Design the rear cross member of a mower deck's frame, 1,500 a year, in wet grass. Datum: centreline, and the frame's top plane.

Two lengthwise rails, 30 wide and 40 high, meet its front face at x ±150, flush with the top. Hinge plates, 5 mm thick, join its rear face at x ±144 and ±157, 30 mm behind the rails' ends. Two 4 mm brackets for a lifting actuator stand on top, 11 mm either side of centre. If the cutters jam while they are raised, it presses the brackets down with 1,500 N, 85 mm ahead of the cross member's middle.

A floating shell rests on it through rubber mounts, 25 mm in diameter, at x ±320. Each is held by an M8 button-head screw from below, with a 14 mm head. When people lift the machine, each mount pulls up with 300 N. A guard pan is fixed to the rear face by 4.8 mm thread-forming screws at x ±100 and ±178, 20 mm below the top.

Standard box tube, 30 x 40 x 2 mm, fits the gap between rails and hinge plates and matches the rails' height. S235 welds well. At 690 mm long it reaches 25 mm past the centres of the outer mounts, so they have full support.

When people lift the machine, the bending is worst beside the rails. A mount 155 mm outside the rail's edge gives 300 x 0.155 = 46.5 N m. The tube's section modulus is about 2,750 mm³, so the stress is 17 MPa. A jammed actuator bends the tube more, midway between the rails: at most 1,500 x 0.3 / 4 = 112.5 N m, or 41 MPa. It also twists each half with 1,500 x 0.085 / 2 = 64 N m, which adds 15 MPa of shear. Together that's about 49 MPa against a yield strength of 235 MPa, and 2 mm of wall is ample.

The holes serve screws that can't be reached from inside:
- 9 mm in the top wall for each M8 screw, with an 18 mm hole below it that lets the head and the key through;
- four 4 mm pilots in the rear wall, where the guard's screws form their own threads.

The tube is sawn and drilled in a jig, and is powder coated with the welded frame.

The part in build123d (millimetres):

```python
"""Rear tube. x runs along it and y forward; the origin is in its middle, 20 mm below the frame's top plane."""

import math
from build123d import *

GUARD_SCREWS = (100, 178)
TUBE_H = 40
TUBE_WALL = 2
TUBE_R = 4
FRONT_TUBE = (790, 60, 420)
REAR_TUBE = (345, 30, 345)
SHELL_MOUNTS = ((320, REAR_TUBE[0]), (310, FRONT_TUBE[0]))
STEEL_PILOT = 4


def tan(degrees):
    return math.tan(math.radians(degrees))


def both(half):
    """A whole outline from its right half."""
    return [*half, *((-p[0], *p[1:]) for p in reversed(half) if p[0])]


def pin(at, d, length, way=(0, 0, 1), draft=0.5):
    """A round post or core pin from at along way, which narrows by draft."""
    return Solid.make_cone(d / 2, d / 2 - length * tan(draft), length, Plane(at, z_dir=way)) if draft else Solid.make_cylinder(d / 2, length, Plane(at, z_dir=way))


TOP = (0, 0, 1)
UNDER = (0, 0, -1)
BACK = (0, -1, 0)
REAR_TUBE_HOLES = both([(SHELL_MOUNTS[0][0], 0, 9, TOP), (SHELL_MOUNTS[0][0], 0, 18, UNDER), *((x, 0, STEEL_PILOT, BACK) for x in GUARD_SCREWS)])
width = REAR_TUBE[1]
length = 2 * REAR_TUBE[2]
holes = REAR_TUBE_HOLES

with BuildPart() as piece:
    with BuildSketch(Plane.YZ):
        RectangleRounded(width, TUBE_H, TUBE_R)
        RectangleRounded(width - 2 * TUBE_WALL, TUBE_H - 2 * TUBE_WALL, TUBE_R - TUBE_WALL, mode=Mode.SUBTRACT)
    extrude(amount=length / 2, both=True)
    add([pin((x, y, 0), d, TUBE_H, way, 0) for x, y, d, way in holes], mode=Mode.SUBTRACT)

result = piece.part
```
